Background: behind a service robot's leg, this cover closes the base over battery and fuses. Staff take it off first, with the robot standing, so it must open from outside with few fixings.

Positions in mm from the floor's centre point, y to the rear:
- Outer surface at x = 0 through (y, z): (48, 314), (120, 228), (205, 172), (266, 122).
- Edge against the side covers, seen from behind: straight lines through (±118, 87), (±138, 170), (±48, 303), the first corner rounded to a radius of 30, the second to 40.
- The chassis top is at z = 87.
- The leg needs |x| < 45 open as far back as y = 48.
- Two posts with M4 threads in their tops: (±88, 158, 172).
- Three controls with 19 mm heads at x = -25, 0, 25 and z = 116, on a panel whose face is at y = 238, stay reachable.
- Warm air must escape upward.
- Painted white; 150 a year.

As a hatch, this cover is handled often, so it is moulded in tough PC-ABS with a 3 mm wall. Apart from the two straight screw holes, its openings widen upward by 1°, so they come out of the mould in the same pull as the shell.

Two M4 screws from above hold it on the posts. Each sits in a well 8.5 mm wide, with a 2.5 mm floor under the head and 2 mm of wall around it.

The control window is 72 mm wide. The three heads span 69 mm, which leaves 1.5 mm at each end. It starts at z = 103, below the heads, and runs up to where the sloping surface passes over the panel. The cover therefore comes off without touching the controls.

Five slots, about 61 × 5 mm at 12 mm pitch, cross the slope behind the leg and let warm air rise out; at least 6 mm of wall stays between them.

CAD program (CadQuery, mm):

```python
"""Tail cover."""

import math
import cadquery as cq

M4_HOLE = 4.5
M4_HEAD = 8
DRAFT = 1
X = cq.Vector(1, 0, 0)


def even(rows, count):
    """Rows at even steps, on curves that pass through the given ones and never overshoot them."""
    steps = [math.hypot(b[0] - a[0], max(abs(v - u) for u, v in zip(a[1:], b[1:]))) for a, b in zip(rows, rows[1:])]
    rates = [[(v - u) / h for u, v in zip(a, b)] for a, b, h in zip(rows, rows[1:], steps)]
    slopes = [rates[0], *([2 * p * q / (p + q) if p * q > 0 else 0 for p, q in zip(a, b)] for a, b in zip(rates, rates[1:])), rates[-1]]
    out = []
    for i in range(count):
        s, k = i * sum(steps) / (count - 1), 0
        while k < len(steps) - 1 and s > steps[k]:
            s, k = s - steps[k], k + 1
        t, h = s / steps[k], steps[k]
        out.append([(1 + 2 * t) * (1 - t) ** 2 * a + t * (1 - t) ** 2 * h * p + t * t * (3 - 2 * t) * b + t * t * (t - 1) * h * q
                    for a, b, p, q in zip(rows[k], rows[k + 1], slopes[k], slopes[k + 1])])
    return out


def both_sides(stations):
    return tuple((-s[0], *s[1:]) for s in stations[:0:-1]) + stations


LOBE_RIM = (236, -200, 30, -213, 100, -213, 146, -202, 180, -185, 203, -165, 220, -142, 232, -116, 238, -85, 238, -48, 222, -16, 190, -1, 148, 1, 103, -8, 30)


def lobe_end(x, share):
    return (x, *(v if v == 30 else middle + (v - middle) * share for v, middle in zip(LOBE_RIM[1:], (-106, 100) * 14)))


BASE_STATIONS = both_sides((
    (0, -307, 30, -303, 100, -290, 150, -245, 177, -180, 188, -122, 197, -101, 235, -89, 306, -25, 347, 48, 314, 120, 228, 205, 172, 266, 122, 282, 30),
    (45, -305, 30, -301, 100, -288, 151, -243, 178, -180, 190, -126, 203, -104, 243, -90, 308, -25, 347, 48, 314, 118, 228, 200, 171, 259, 121, 274, 30),
    (90, -299, 30, -295, 100, -282, 153, -240, 182, -188, 203, -148, 231, -120, 270, -89, 314, -28, 339, 40, 308, 105, 228, 178, 169, 228, 117, 240, 30),
    (135, -288, 30, -284, 100, -271, 155, -236, 188, -198, 214, -165, 242, -133, 272, -95, 299, -43, 311, 22, 285, 78, 225, 125, 165, 158, 112, 164, 30),
    (172, -268, 30, -264, 100, -254, 155, -229, 191, -200, 217, -172, 240, -143, 260, -108, 277, -60, 284, -2, 263, 45, 213, 77, 160, 94, 108, 99, 30),
    (214, -230, 30, -227, 100, -223, 149, -210, 185, -190, 211, -168, 229, -143, 242, -114, 251, -79, 253, -36, 236, 2, 199, 23, 153, 30, 104, 33, 30),
    LOBE_RIM, lobe_end(247, 0.89), lobe_end(255, 0.71), lobe_end(259.5, 0.45)))
WALL = 3


def body(depth=0):
    """A smooth body along x through the stations (x, y, z, y, z, ...), depth walls further in.
    The points run from the front over the top and are closed by a line."""
    rows = [[cq.Vector(x, y, z) for y, z in zip(flat[::2], flat[1::2])] for x, *flat in even(BASE_STATIONS, 65)]
    wires = []
    for k, points in enumerate(rows):
        before, after = points[:1] + points[:-1], points[1:] + points[-1:]
        inward = [(b - a).cross(v - u).normalized()
                  for a, b, u, v in zip(before, after, rows[max(k - 1, 0)], rows[min(k + 1, len(rows) - 1)])]
        end = {0: X, len(rows) - 1: X * -1}.get(k)
        if end is not None:  # the wall is mitred to the flat ends
            inward = [(n + end) * (1 / (1 + n.dot(end))) for n in inward]
        points = [p + n * (depth * WALL) for p, n in zip(points, inward)]
        curve = cq.Edge.makeSpline(points, parameters=list(range(len(points))))
        wires.append(cq.Wire.assembleEdges([curve, cq.Edge.makeLine(points[-1], points[0])]))
    return cq.Workplane(obj=cq.Solid.makeLoft(wires))


def funnel(half, front, rear, radius, low, high):
    """A body with a rounded rectangle at the height low, which widens upward by the draft."""
    profile = cq.Sketch().rect(2 * half, rear - front).vertices().fillet(radius)
    return (cq.Workplane("XY", origin=(0, (front + rear) / 2, low))
            .placeSketch(profile).extrude(high - low, taper=-DRAFT))


DECK_Z = 75
DECK_T = 12
DECK = DECK_Z + DECK_T
PANEL_Y = 238
SLOT = (45.5, -118, 48, 4, 180)  # half width, front, rear, corner radius, at this height
TAIL_Z = DECK
CROWN_Y = -40
TAIL_EDGE = [(118, TAIL_Z), (138, 170), (38, 318), (-38, 318), (-138, 170), (-118, TAIL_Z), (118, TAIL_Z)]
TAIL_PILLARS = [(s * 88, 158) for s in (-1, 1)]
PILLAR_Z = DECK + 85
HATCH_FLOOR = 2.5


def pillars(d, low, high, draft=DRAFT):
    """Round bodies on the pillars, which widen upward by the draft."""
    return (cq.Workplane("XY", origin=(0, 0, low))
            .pushPoints(TAIL_PILLARS).circle(d / 2).extrude(high, taper=-draft))


edge = (cq.Sketch().polygon(TAIL_EDGE)
        .vertices("<Y").fillet(30).reset()
        .vertices("<X or >X").fillet(40).reset())
keep = cq.Workplane("XZ", origin=(0, 400, 0)).placeSketch(edge).extrude(400 - CROWN_Y)

# The skin's wall inside keep, with pads that fill the room behind the wall
well = M4_HEAD + 0.5
pads = body(0.5).intersect(pillars(well + 2 * HATCH_FLOOR - 1, PILLAR_Z, 40))
piece = body().cut(body(1)).intersect(keep).union(pads)

# Ankle slot, window and vents
piece = piece.cut(funnel(*SLOT, 400))
piece = piece.cut(funnel(36, PANEL_Y + 3, 320, 3, DECK + 16, 200))
for y in range(132, 181, 12):
    piece = piece.cut(funnel(30, y, y + 4, 1.5, 170, 260))

# Recesses for the screw heads from outside, screw holes from inside
piece = piece.cut(pillars(well, PILLAR_Z + HATCH_FLOOR, 60))
piece = piece.cut(pillars(M4_HOLE, PILLAR_Z - 0.5, HATCH_FLOOR + 1, draft=0))

result = cq.Workplane(obj=max(piece.solids().vals(), key=lambda solid: solid.Volume()))
```
